Needed: the lid of a round GPS case at the top of a quadcopter's mast, 5,000 a year. The antenna looks at the sky through it.

Heights are from the seam with the tray below.
- The tray is 26 mm in radius. Its lip stands 1 mm up, 24.4 mm in outer radius.
- The board's top is level with the seam. It has three 4.8 mm holes on an 18.3 mm radius, the first opposite the cable, and must be clamped by the lid.
- An antenna 25 x 25 mm, 4.1 mm high, stands in the middle, one side facing the cable.
- Three tapping screws 2.2 x 9.5 mm come up from seats 4.2 mm below the seam. The seats' upper faces are 3 mm below it, each at the bottom of a 4.8 mm bore in the tray.
- A 3.6 mm cable leaves at the seam and must be held.
- A round badge up to 24 mm across goes on top.
- Sun, dry weather, 0 to 40 °C.

Nothing metallic may cover the antenna, and the lid faces the sun all day. I mould it in ASA, 1.4 mm thick.

It is a low dome, 8.5 mm high, flat in the middle and curving down to the seam. Over the antenna's corners about 2 mm stays free. Inside, the wall starts at a radius of 24.6 mm and drops over the tray's lip.

Three bosses reach down to the board. Each has a shoulder at the seam that clamps the board, and a 4.4 mm pilot that goes on through its hole to 2.6 mm below the seam and locates it. The screw bites from the pilot's tip upward, so it reaches nearly 8 mm into a shallow lid, about 6 mm of it full thread and the rest its point. The bosses clear the antenna by about 0.4 mm, so it must be soldered on square.

A half-round groove grips the cable's jacket from above. A recess 24 mm across and 0.3 mm deep takes the badge. The part draws straight off the mould, with no slide.

The model, in OpenSCAD:

```openscad
// GPS cover. z = 0 is the tray's underside, 6.5 mm below the seam.

$fn = 96;
eps = 0.01;

CASE_SCREW_L = 9.5;
BOSS_D = 5.8;
PILOT_HOLE = 1.7;
BOSS_PILOT = 4.4;
SEAT_T = 1.2;
GPS_R = 26;
GPS_H = 15;
GPS_SEAM = 6.5;
GPS_WALL = 1.4;
GPS_CROWN_R = 10;
GPS_BOARD_D = 44;
GPS_SCREW_R = 18.3;
GPS_SCREWS = 3;
GPS_SCREW_Z = 2.3;
GPS_CABLE = 3.6;
GPS_PINCH = 0.3;  // the two shells grip its jacket

// A cover's boss: its shoulder clamps the board, its pilot locates board and tray.
module screw_boss(z_seat, z_board, z_top) {
    tip = z_seat + SEAT_T + 0.4;
    rotate_extrude()
        polygon([
            [0, tip],
            [BOSS_PILOT / 2 - 0.4, tip],
            [BOSS_PILOT / 2 - 0.08, tip + 0.3],
            [BOSS_PILOT / 2, z_board],
            [BOSS_D / 2, z_board],
            [BOSS_D / 2 + 0.1, z_top],
            [0, z_top]
        ]);
}

// The boss's tapered screw hole.
module screw_hole(z_seat) {
    translate([0, 0, z_seat])
        cylinder(r1 = PILOT_HOLE / 2 + 0.06, r2 = PILOT_HOLE / 2 - 0.06, h = CASE_SCREW_L + 0.55);
}

// The puck from the seam up: flat to a radius, then an elliptic edge; a straight skirt goes down from the seam.
module gps_dome(flat, height, wall = 0, skirt = eps) {
    rotate_extrude($fn = 192)
        polygon(concat(
            [[0, GPS_SEAM - skirt], [GPS_R - wall, GPS_SEAM - skirt]],
            [for (i = [0:48]) let (a = i * 90 / 48)
                [flat + (GPS_R - wall - flat) * cos(a), GPS_SEAM + (height - wall) * sin(a)]],
            [[0, GPS_SEAM + height - wall]]
        ));
}

module gps_cable_way() {
    translate([-GPS_R - 1, 0, GPS_SEAM])
        rotate([0, 90, 0])
            cylinder(d = GPS_CABLE - GPS_PINCH, h = GPS_R + 1 - GPS_BOARD_D / 2);
}

module at_screws() {
    for (i = [0:GPS_SCREWS - 1])
        rotate([0, 0, i * 360 / GPS_SCREWS])
            translate([GPS_SCREW_R, 0, 0])
                children();
}

module gps_cover() {
    difference() {
        // the outside trims both the shell and the bosses
        intersection() {
            union() {
                difference() {
                    translate([0, 0, GPS_SEAM])
                        cylinder(r = GPS_R + 1, h = GPS_H - GPS_SEAM + 1);
                    gps_dome(GPS_CROWN_R, GPS_H - GPS_SEAM, GPS_WALL);
                }
                at_screws()
                    screw_boss(GPS_SCREW_Z, GPS_SEAM, GPS_H - 1.5);
            }
            gps_dome(GPS_CROWN_R, GPS_H - GPS_SEAM, skirt = GPS_SEAM);
        }
        at_screws()
            screw_hole(GPS_SCREW_Z);
        // recess for the badge
        translate([0, 0, GPS_H])
            cylinder(r = GPS_CROWN_R + 2, h = 0.6, center = true, $fn = 192);
        gps_cable_way();
    }
}

gps_cover();
```
